Design a compound gear that serves as the slow stage in both the wheel drives and the side-brush drives of a robot vacuum cleaner, four to a robot and 400,000 a year. It runs loose on a fixed 2 mm steel pin, with 10.1 mm of room along it (brush: 10.2); at 15 mm centre distance a 12-tooth pinion of module 0.5 drives it at a ratio of 4, and it drives either a 30-tooth wheel of module 0.8, 6.2 mm wide, at 16.8 mm, or a 36-tooth one at 19.2 mm. Along that room the pinion covers 6 to 9.8 mm (brush: 7.2 to 11), the driven wheels up to 6.3. Pressure angle is 20 degrees, and the mating pinion is shifted by +0.35 module, the mating wheels by -0.35. The worst load is 0.18 N m at about 200 rpm, greased, in a closed case.

The centre distances fix the teeth: 48 of module 0.5 on the wheel and 12 of module 0.8 on the pinion, shifted opposite to their mates. At 400,000 a year, and with running on a plain steel pin, moulded acetal is the choice; no tooth is cut.

The pinion part is 6.7 mm long, to cover the 6.2 mm wheel. Its teeth carry 0.18 / 0.0048 = 37.5 N, about 25 MPa with a form factor of 0.3. The positive shift also thickens the roots of so few teeth. The wheel's teeth carry 0.18 / 0.012 = 15 N; of their 3.2 mm face 3 mm meet the pinion, which makes about 33 MPa. Both sums suppose rounded roots: with sharp corners there, the root sections would see about 30 MPa on the pinion and 39 MPa on the wheel, and the notch would add to that. So the roots have fillets of 0.2 mm on the pinion and 0.15 mm on the wheel; these clear the mates' tips and bring the stresses in the root sections down to about 26 and 35 MPa.

A ring-shaped recess 1.4 mm deep leaves a web of 1.8 mm and a rim of 1.7 mm, nearly the same wall, so the wheel shrinks evenly and stays round. The overall length of 9.9 mm gives 0.2 mm of end play, 0.3 mm in the brush drive, and the bore is 2.15 mm.

CAD program (build123d, mm):

```python
"""Slow gear."""

import math
from build123d import *

ADD = Mode.ADD
CUT = Mode.SUBTRACT
DRAFT = 0.6  # on the walls of the recess
SLOW_WHEEL = (48, 0.5)
SLOW_PINION = (12, 0.8)
PRESSURE_ANGLE, SHIFT, BACKLASH, PINION_TIP, WHEEL_TIP = 20, 0.35, 0.16, 0.95, 1.1  # addenda, in modules
PINION_FILLET, WHEEL_FILLET = 0.2, 0.15  # at the roots of the teeth
GEAR_BORE = 2.15
SLOW_FACE = 3.2
SLOW_L = 9.9


def toward(start, length, angle):
    return start[0] + length * math.cos(math.radians(angle)), start[1] + length * math.sin(math.radians(angle))


O = [(0, 0)]


def discs(points, d):
    with BuildSketch() as s:
        with Locations(*points):
            Circle(d / 2)
    return s.sketch


def outline(points, r=0.0, only=None):
    """A closed outline of lines and [through, to] arcs; its corners, or only those that are listed, are rounded to r."""
    with BuildSketch() as s:
        with BuildLine():
            last = points[0]
            for p in [*points[1:], points[0]]:
                ThreePointArc(last, *p) if isinstance(p, list) else Line(last, p)
                last = p[1] if isinstance(p, list) else p
        make_face()
        corners = [v for v in s.vertices() if not only or any(math.dist((v.X, v.Y), at) < 0.01 for at in only)]
        if r and corners:
            fillet(corners, r)
    return s.sketch


def draw(sketches, z0, z1, mode=ADD, draft=DRAFT, on=Plane.XY):
    """Extrudes from z0 to z1, narrowing by the draft."""
    way = on.z_dir * (z1 - z0)
    faces = [f for s in (sketches if isinstance(sketches, list) else [sketches]) for f in (on.location * Pos(0, 0, z0) * s).faces()]
    extrude([f if f.normal_at().dot(way) > 0 else -f for f in faces], amount=abs(z1 - z0), taper=draft, mode=mode)


def pegs(points, d, z0, z1, mode=ADD, draft=DRAFT, on=Plane.XY):
    """Bosses or holes of diameter d at z0, narrowing toward z1."""
    r, length = d / 2, abs(z1 - z0)
    with Locations(*[on.location * Pos(*p, (z0 + z1) / 2) * Rot(180 * (z1 < z0), 0, 0) for p in points]):
        Cone(r, r - length * math.tan(math.radians(draft)), length, mode=mode) if draft else Cylinder(r, length, mode=mode)


def holes(points, d, z0, z1, on=Plane.XY):
    pegs(points, d, z0, z1, CUT, 0, on)


def fence(outer, inner, z0, z1):
    """A closed rib with draft on both faces."""
    with BuildPart() as p:
        draw(outer, z0, z1)
        draw(inner, z1, z0, CUT)
    return p.part


def teeth(gear):
    """Involute teeth with rounded roots, the first on +x; each flank is an arc through three points of the involute."""
    count, module = gear
    shift, pressure = SHIFT if count < 17 else -SHIFT, math.radians(PRESSURE_ANGLE)
    pitch = count * module / 2
    base, tip, root = pitch * math.cos(pressure), pitch + module * ((PINION_TIP if count < 17 else WHEEL_TIP) + shift), pitch - module * (1.25 - shift)
    involute = lambda a: math.tan(a) - a
    half = lambda r: math.degrees((math.pi / 2 + 2 * shift * math.tan(pressure) - BACKLASH / 2) / count + involute(pressure) - involute(math.acos(min(base / r, 1))))
    root_r = PINION_FILLET if count < 17 else WHEEL_FILLET
    start = max(base, root + 1.2 * root_r)  # leaves room for the fillet under the flank
    waist, points, corners = (start + tip) / 2, [], []
    for k in range(count):
        at = lambda r, side: toward((0, 0), r, 360 * k / count + side * half(r))
        points += [at(root, -1)] * (root < start) + [at(start, -1), [at(waist, -1), at(tip, -1)], at(tip, 1), [at(waist, 1), at(start, 1)]] + [at(root, 1)] * (root < start)
        corners += [at(root, -1), at(root, 1)]
    return outline(points, root_r, corners)


with BuildPart() as p:
    draw(teeth(SLOW_PINION), 0, SLOW_L - SLOW_FACE, draft=0)
    draw(teeth(SLOW_WHEEL), SLOW_L - SLOW_FACE, SLOW_L, draft=0)
    add(fence(discs(O, 19), discs(O, 5.2), SLOW_L, SLOW_L - 1.4), mode=CUT)
    holes(O, GEAR_BORE, 0, SLOW_L)

result = p.part
```
